Wanted: the front insulator of a twelve-cell drone battery, 40 a year. It lies between the welded cell ends and a foam frame, and keeps the cells apart.

From the pack's axis, x across, y up:

- Cells: 21.5 mm across, at x = ±10.9 and y = -21.8, 0 and 21.8. Flat strips 0.2 mm thick lie on their ends and reach up to 15.9 mm to each side of the axis. Beads of silicone bond the cells along their flanks.
- Soldered joints stand proud of the strips along x = 0, between 7 and 19 mm above and below the axis, up to 3.5 mm to each side. Nothing may press on them.
- The end cover stands 4.2 mm ahead of the strips. The 4 mm foam must be squeezed to between 2.5 and 3 mm in what is left.
- The foam is a frame with a 30 x 51 mm opening and presses with 45 N.
- The case's bore is 44.6 x 65.6 mm; the part slides in from the front.

The foam decides the thickness: 4.2 mm less 2.5 to 3 leaves 1.2 to 1.7. I take 1.5 mm, so the foam is squeezed to 2.7. PA12 insulates, and powder printing gives plate and posts in one piece.

The plate is 44 x 65 mm, with 0.3 mm of play in the bore on every side. It spreads the foam's 45 N over the cell ends.

Four posts, 5.2 mm thick, at (±19, ±10.9), stand in the gaps between the outer cells and the case wall, and keep the plate in its place on the cells. The nearest cell centre is √(8.1² + 10.9²) = 13.6 mm away, so each post clears the cells by 0.2 mm. They are 7 mm long and reach 6.8 mm past the cell ends; their tips are chamfered to find the gaps.

The posts don't keep the cells apart. Neighbours lie 0.3 mm apart and touch once each has moved 0.15 mm, but a post stops them only after 0.29 mm, and nothing stands between left and right. No printed wall fits between them either, so I ask the designer of the cell blocks to let the silicone do it: it must run into the 0.3 mm gaps, those between left and right too, and set with the cells held at 21.8 mm pitch, before this part goes on.

Two windows, 9 x 13 mm, lie at y = ±12.9. Their corner radii are 1 mm, and they clear the soldered joints by at least 0.4 mm all round. Radii of 3 mm would cut up to 0.3 mm into the corners of the joints' fields, and would press on solder there. So the load goes through the flat strips only.

CAD program (build123d, mm):

```python
"""Front holder. Its windows are for the soldered joints."""

from build123d import *

CUT = Mode.SUBTRACT
SIDES = (-1, 1)
PRINT_PLAY = 0.3  # between the plate and the case's bore, on every side
PACK_W = 47
PACK_H = 68
PACK_WALL = 1.2
PACK_R = 3.5
CELL_PITCH = 21.8
HOLDER_T = 1.5
CUSP = CELL_PITCH / 2  # midway between two rows of cells


def pillar(d, z0, z1, at=((0, 0),), mode=Mode.ADD, plane=Plane.XY):
    """Round bosses, or holes, from z0 to z1."""
    with BuildSketch(plane.offset(z0)) as sketch:
        with Locations(*at):
            Circle(d / 2)
    extrude(sketch.sketch, amount=z1 - z0, dir=plane.z_dir, mode=mode)


def slab(w, h, z0, z1, at=((0, 0),), r=0, mode=Mode.ADD, plane=Plane.XY):
    """Rectangular pads, or pockets, from z0 to z1."""
    with BuildSketch(plane.offset(z0)) as sketch:
        with Locations(*at):
            RectangleRounded(w, h, r) if r else Rectangle(w, h)
    extrude(sketch.sketch, amount=z1 - z0, dir=plane.z_dir, mode=mode)


def mirrored(points):
    return [(s * x, y) for x, y in points for s in SIDES]


def cell_holder():
    """Insulates the strips, on which it lies with z = 0; z points toward the cells, whose ends are at z = 0.2"""
    with BuildPart() as part:
        slab(PACK_W - 2 * (PACK_WALL + PRINT_PLAY), PACK_H - 2 * (PACK_WALL + PRINT_PLAY), -HOLDER_T, 0, r=PACK_R - PACK_WALL)
        pillar(5.2, 0, 7, mirrored([(19, s * CUSP) for s in SIDES]))
        chamfer(part.edges().group_by(Axis.Z)[-1], 0.6)
    return part.part


with BuildPart() as part:
    add(cell_holder())
    # corner radii of 2.3 mm or more would press on the solder
    slab(9, 13, -HOLDER_T, 0, [(0, s * (CUSP + 2)) for s in SIDES], 1, CUT)

result = part.part
```
